Please design the lower half of a drone gimbal's electronics box, 800 a year. Datum: centre of the underside, z up, rear +y.

- Upper half: 50 x 42 mm, seam at z = 10; M2 screws from above on 32.5 x 46. The drone's M2.5 screws: 42 x 48.
- Yaw hub at (−0.7, 0.7), from below: pilot 17.9 mm, 1.2 deep, 0.6 flat toward +x. Three M1.6 screws from inside, radius 7, at 25/145/265° from +y toward +x. Lead slot 4.4 x 2, radius 6.5, 216°. Nut: 10 mm hole.
- Control board: underside z = 4.9, M1.6 screws at (±21, −9.5), (±21, 17). Heat leaves at (19, 3.5) through an 8 mm square pad, 1.5 thick.
- Sockets (centre, width, lowest z): front x −4.8, 14.8, 8.7; front x 8.6, 6.5, 4.7; left y 8.3, 8.94, 8.7; rear x −4.5, 15.5, 3.5, under a 16 mm wide shelf of its board that reaches through the wall.

Rough handling puts 640 N mm on the hub.

The shell has to carry the gimbal's moment and the boards' heat with little weight, so it is milled from 6061-T6, with walls and floor of 1 mm.

Around the hub the floor rises to z = 3 in a 20.4 mm boss. That leaves 1.8 mm above the recess for the screw heads to pull on. The worst screw sees 2 × 640 / (3 × 7) = 61 N.

The four board posts grow out of the side walls up to z = 4.9, with M1.6 threads 2.8 mm deep. A separate heat boss stops at 3.75, so the 1.5 mm pad is squeezed to 1.15 mm.

All four ports are notches open to the seam, 0.15 mm wider on each side than their sockets or, at the rear, than the board's shelf. The boards can therefore drop in from above with their sockets already soldered on.

The ears are 3.5 mm thick because they hold the threads, both for the upper half's M2 screws and for the drone's M2.5.

CAD program (FreeCAD, mm):

```python
"""Lower shell."""

import FreeCAD as App
import Part
from FreeCAD import Vector
import math

M16, M2, M25 = 1.6, 2, 2.5
CLEAR = {M16: 1.8, M2: 2.2, M25: 2.7}
SUNK_HEAD = {M16: 3.0, M2: 3.8}  # ISO 7046 M1.6 and DIN 7991 M2, 90 degrees
HEAD_LAND = {M16: 0.15, M2: 0.25}  # the M2 heads stand proud by their land
LEAD = 0.3
HUB_D = 18
HUB_T = 2.2
COLLAR_T = 1
HUB_FLAT, HUB_FLAT_R = 0.6, 4  # clocks the hub
HUB_SCREW_R, HUB_SCREW_ANGLES = 7, (25, 145, 265)
LEADS_R, LEADS_ANGLE, LEADS_SLOT_L, LEADS_SLOT_W = 6.5, 216, 4.4, 2  # the motor's plug passes this slot
FLOOR_Z = -4
NUT_ROOM_D = 10
BOARD_Z = -5.9
BOARD_T = 0.8
PLUG_ROOM = 2
BOX_W = 50
BOX_D = 42
BOX_R = 3
BOX_EDGE_R = 1
SPLIT = 10
WALL = 1
FLOOR = 1
SEAM = 0.15
YAW_IN_BOX = (-0.7, 0.7)
LOWER_EAR_T = 3.5
EAR_R = 2.5
EAR_BLEND = 1.05
MOUNT_PITCH, SHELL_SCREW_PITCH = (42, 48), (32.5, 46)
YAW_BOSS_D = 20.4
POST_X, POST_YS, POST_D, POST_DEPTH = 21, (-9.5, 17), 4, 2.8
CONTROL_Z = -BOARD_Z - COLLAR_T
SPACER_L = PLUG_ROOM
VIDEO_T = 1
VIDEO_Z = CONTROL_Z + BOARD_T + SPACER_L
VIDEO_TOP = VIDEO_Z + VIDEO_T
CARD_X = -4.8
CARD_W = 14.8
CARD_H = 1.85
HDMI_X = 8.6
HDMI_W = 6.5
HDMI_H = 3
USB_Y = 8.3
USB_W = 8.94
USB_H = 3.26
LINK_X = -4.5
LINK_H = 4.2
LINK_SHELF_W = 16
PORT_PLAY = 0.15
PAD_W = 8
PAD_GAP = 1.15
LOWER_PAD_AT = (19, 3.5)


def polar(r, angle):
    return r * math.cos(math.radians(angle)), r * math.sin(math.radians(angle))


def four(pitch, centre=(0, 0)):
    return [(centre[0] + i * pitch[0] / 2, centre[1] + j * pitch[1] / 2) for i, j in ((1, 1), (-1, 1), (-1, -1), (1, -1))]


HUB_SCREWS = [polar(HUB_SCREW_R, a) for a in HUB_SCREW_ANGLES]
LEADS = polar(LEADS_R, LEADS_ANGLE)
POSTS = [(side * POST_X, y) for y in POST_YS for side in (-1, 1)]
YAW_PLANE_IN_BOX = App.Placement(Vector(*YAW_IN_BOX, -COLLAR_T), App.Rotation(Vector(1, 1, 0), 180))


def arc_points(centre, start, end):
    """Start, middle and end of the shorter arc about a centre."""
    radius = (start - centre).Length
    middle = centre + ((start + end) * 0.5 - centre).normalize() * radius
    return start, middle, end


def rounded_box(width, depth, r, bottom, top, at=(0, 0)):
    """A box with round upright edges, centred on a point of the plan."""
    arcs = [Part.makeCircle(r, Vector(x, y, bottom), Vector(0, 0, 1), 90 * n, 90 * (n + 1))
            for n, (x, y) in enumerate(four((width - 2 * r, depth - 2 * r), at))]
    edges = []
    for n, arc in enumerate(arcs):
        following = arcs[(n + 1) % 4]
        edges += [arc, Part.makeLine(arc.Vertexes[-1].Point, following.Vertexes[0].Point)]
    return Part.Face(Part.Wire(edges)).extrude(Vector(0, 0, top - bottom))


def sunk_hole(thread, depth, flush=False):
    """A countersunk clearance hole from z = 0 down."""
    land = HEAD_LAND[thread] * flush
    mouth = SUNK_HEAD[thread] + 2 * land
    down = Vector(0, 0, -1)
    head = Part.makeCone(mouth / 2, CLEAR[thread] / 2, (mouth - CLEAR[thread]) / 2, Vector(0, 0, 0), down)
    return head.fuse(Part.makeCylinder(CLEAR[thread] / 2, depth, Vector(0, 0, 0), down)).removeSplitter()


def hub_plan(z, grow=0):
    """A hub's pilot, with its flat."""
    r = HUB_D / 2 + grow
    cy = HUB_D / 2 - HUB_FLAT - HUB_FLAT_R
    cx = math.sqrt((HUB_D / 2 - HUB_FLAT_R) ** 2 - cy ** 2)
    flat_y = cy + HUB_FLAT_R + grow
    scale = r / (HUB_D / 2 - HUB_FLAT_R)
    flat_right, flat_left = Vector(cx, flat_y, z), Vector(-cx, flat_y, z)
    right, left = Vector(cx * scale, cy * scale, z), Vector(-cx * scale, cy * scale, z)
    return Part.Wire([
        Part.LineSegment(flat_right, flat_left).toShape(),
        Part.Arc(*arc_points(Vector(-cx, cy, z), flat_left, left)).toShape(),
        Part.Arc(left, Vector(0, -r, z), right).toShape(),
        Part.Arc(*arc_points(Vector(cx, cy, z), right, flat_right)).toShape(),
    ])


def leads_slot(z):
    middle = Vector(*LEADS, z)
    along = Vector(*polar(1, LEADS_ANGLE + 90), 0)
    across = Vector(*polar(LEADS_SLOT_W / 2, LEADS_ANGLE), 0)
    a = middle + along * ((LEADS_SLOT_L - LEADS_SLOT_W) / 2)
    b = middle - along * ((LEADS_SLOT_L - LEADS_SLOT_W) / 2)
    return Part.Face(Part.Wire([
        Part.LineSegment(a + across, b + across).toShape(),
        Part.Arc(b + across, b - along * (LEADS_SLOT_W / 2), b - across).toShape(),
        Part.LineSegment(b - across, a - across).toShape(),
        Part.Arc(a - across, a + along * (LEADS_SLOT_W / 2), a + across).toShape(),
    ]))


def hub_seat(mouth):
    """What is cut out for a bearing hub: its recess, the nut's room, and the holes for the screws and the motor's leads."""
    recess = Part.Face(hub_plan(-HUB_T)).extrude(Vector(0, 0, mouth + HUB_T))
    lead_in = Part.makeLoft([hub_plan(mouth - LEAD), hub_plan(mouth, LEAD)], True, True)
    depth = -FLOOR_Z - HUB_T
    rooms = [lead_in,
             Part.makeCylinder(NUT_ROOM_D / 2, depth, Vector(0, 0, FLOOR_Z)),
             leads_slot(FLOOR_Z).extrude(Vector(0, 0, depth))]
    for x, y in HUB_SCREWS:
        turn = App.Placement(Vector(x, y, FLOOR_Z), App.Rotation(Vector(1, 0, 0), 180))
        rooms.append(sunk_hole(M16, depth, flush=True).transformed(turn.toMatrix()))
    return recess.multiFuse(rooms)


def eared_outline(z):
    """The box's plan with its four two-lobed ears."""
    outer, inner = Vector(*four(MOUNT_PITCH)[0], 0), Vector(*four(SHELL_SCREW_PITCH)[0], 0)
    corner = Vector(BOX_W / 2 - BOX_R, BOX_D / 2 - BOX_R, 0)
    reach = EAR_R + EAR_BLEND

    # centres of the blends: wall to inner lobe, lobe to lobe, outer lobe to the box's corner
    wall_blend = Vector(inner.x - reach, BOX_D / 2 + EAR_BLEND, 0)
    apart = outer - inner
    lobe_blend = (inner + outer) * 0.5 + Vector(-apart.y, apart.x, 0).normalize() * math.sqrt(reach ** 2 - (apart.Length / 2) ** 2)
    corner_x = outer.x + reach
    corner_blend = Vector(corner_x, corner.y + math.sqrt((BOX_R + EAR_BLEND) ** 2 - (corner_x - corner.x) ** 2), 0)

    wall_end = Vector(wall_blend.x, BOX_D / 2, 0)
    inner_foot = Vector(inner.x - EAR_R, wall_blend.y, 0)
    inner_side = Vector(inner.x - EAR_R, inner.y, 0)
    inner_end = inner + (lobe_blend - inner) * (EAR_R / reach)
    outer_start = outer + (lobe_blend - outer) * (EAR_R / reach)
    outer_side = Vector(outer.x + EAR_R, outer.y, 0)
    outer_foot = Vector(outer.x + EAR_R, corner_blend.y, 0)
    corner_start = corner + (corner_blend - corner) * (BOX_R / (BOX_R + EAR_BLEND))
    side_end = Vector(BOX_W / 2, corner.y, 0)
    quarter = [
        arc_points(wall_blend, wall_end, inner_foot),
        (inner_foot, inner_side),
        arc_points(inner, inner_side, inner_end),
        arc_points(lobe_blend, inner_end, outer_start),
        arc_points(outer, outer_start, outer_side),
        (outer_side, outer_foot),
        arc_points(corner_blend, outer_foot, corner_start),
        arc_points(corner, corner_start, side_end),
    ]

    # counterclockwise, with a straight wall after each quarter
    quarters = []
    for i, j in four((2, 2)):
        pieces = [[Vector(i * p.x, j * p.y, z) for p in points] for points in quarter]
        if i * j > 0:
            pieces = [points[::-1] for points in reversed(pieces)]
        quarters.append(pieces)
    edges = []
    for n, pieces in enumerate(quarters):
        for points in pieces:
            curve = Part.Arc(*points) if len(points) == 3 else Part.LineSegment(*points)
            edges.append(curve.toShape())
        following = quarters[(n + 1) % 4]
        edges.append(Part.makeLine(pieces[-1][-1], following[0][0]))
    return Part.Face(Part.Wire(edges))


def port_windows():
    """The four ports as (port's middle on the wall's outside, width along the wall, bottom, top); a tongue of the upper shell closes those that lie under the seam."""
    return {"card": ((CARD_X, -BOX_D / 2), CARD_W + 2 * PORT_PLAY, VIDEO_TOP - PORT_PLAY, VIDEO_TOP + CARD_H + PORT_PLAY),
            "usb": ((-BOX_W / 2, USB_Y), USB_W + 2 * PORT_PLAY, VIDEO_TOP - PORT_PLAY, VIDEO_TOP + USB_H + PORT_PLAY),
            "hdmi": ((HDMI_X, -BOX_D / 2), HDMI_W + 2 * PORT_PLAY, VIDEO_Z - HDMI_H - PORT_PLAY, VIDEO_Z + PORT_PLAY),
            "link": ((LINK_X, BOX_D / 2), LINK_SHELF_W + 2 * PORT_PLAY, VIDEO_Z - LINK_H - PORT_PLAY, VIDEO_TOP + PORT_PLAY)}


def through_wall(at, width, bottom):
    """A notch through the wall, open to the top."""
    w, d = width, 2 * WALL + 1
    if abs(at[0]) == BOX_W / 2:
        w, d = d, w
    return Part.makeBox(w, d, SPLIT, Vector(at[0] - w / 2, at[1] - d / 2, bottom))


def tub(plate_t, ear_t):
    """The lower half of the box, from its outside face to the seam."""
    ears = eared_outline(SPLIT - ear_t).extrude(Vector(0, 0, ear_t))
    ears = ears.makeChamfer(SEAM, [e for e in ears.Edges if e.BoundBox.ZLength < ear_t / 2])
    box = rounded_box(BOX_W, BOX_D, BOX_R, 0, SPLIT - ear_t / 2)
    box = box.makeFillet(BOX_EDGE_R, [e for e in box.Edges if e.CenterOfMass.z < 0.01])
    half = ears.fuse(box).removeSplitter()
    return half.cut(rounded_box(BOX_W - 2 * WALL, BOX_D - 2 * WALL, BOX_R - WALL + 0.1, plate_t, SPLIT))


def floor_between_posts(heat_boss, top):
    w, d = BOX_W - 2 * WALL, BOX_D - 2 * WALL
    floor = Part.makeBox(w, d, top - FLOOR, Vector(-w / 2, -d / 2, FLOOR))
    for x, y in POSTS:
        out_x, out_y = x / abs(x), int(y > 0)
        at = (x + out_x * POST_D / 2, y + out_y * POST_D / 2)
        floor = floor.cut(rounded_box(2 * POST_D, POST_D * (1 + out_y) + 0.01, POST_D / 2, FLOOR, top, at))
    if heat_boss:
        at = (LOWER_PAD_AT[0] + PAD_W / 2, LOWER_PAD_AT[1])
        floor = floor.cut(rounded_box(2 * PAD_W, PAD_W, 1, FLOOR, top, at))
    # the upright edges along the walls
    corners = [e for e in floor.Edges if e.BoundBox.ZLength > (top - FLOOR) / 2
               and (abs(abs(e.CenterOfMass.x) - w / 2) < 0.001 or abs(abs(e.CenterOfMass.y) - d / 2) < 0.001)]
    return floor.makeFillet(BOX_R - WALL + 0.1, corners)


shell = tub(FLOOR, LOWER_EAR_T)

# the yaw boss, the boards' posts and a heat boss
yaw_boss = Part.makeCylinder(YAW_BOSS_D / 2, -FLOOR_Z - COLLAR_T - FLOOR, Vector(*YAW_IN_BOX, FLOOR))
shell = shell.fuse(yaw_boss).removeSplitter()
for heat_boss, top in ((False, CONTROL_Z), (True, CONTROL_Z - PAD_GAP)):
    bosses = rounded_box(BOX_W - WALL, BOX_D - WALL, BOX_R - WALL / 2, FLOOR, top)
    bosses = bosses.cut(floor_between_posts(heat_boss, top))
    shell = shell.fuse(bosses).removeSplitter()

shell = shell.cut(hub_seat(-COLLAR_T).transformed(YAW_PLANE_IN_BOX.toMatrix()))
for x, y in POSTS:
    shell = shell.cut(Part.makeCylinder(M16 / 2, POST_DEPTH, Vector(x, y, CONTROL_Z - POST_DEPTH)))
for at, width, bottom, _ in port_windows().values():
    shell = shell.cut(through_wall(at, width, bottom))
for pitch, thread in ((SHELL_SCREW_PITCH, M2), (MOUNT_PITCH, M25)):  # M2.5 on 42 x 48 for the drone's screws
    for x, y in four(pitch):
        shell = shell.cut(Part.makeCylinder(thread / 2, LOWER_EAR_T, Vector(x, y, SPLIT - LOWER_EAR_T)))

result = shell.removeSplitter()
Part.show(result)
```
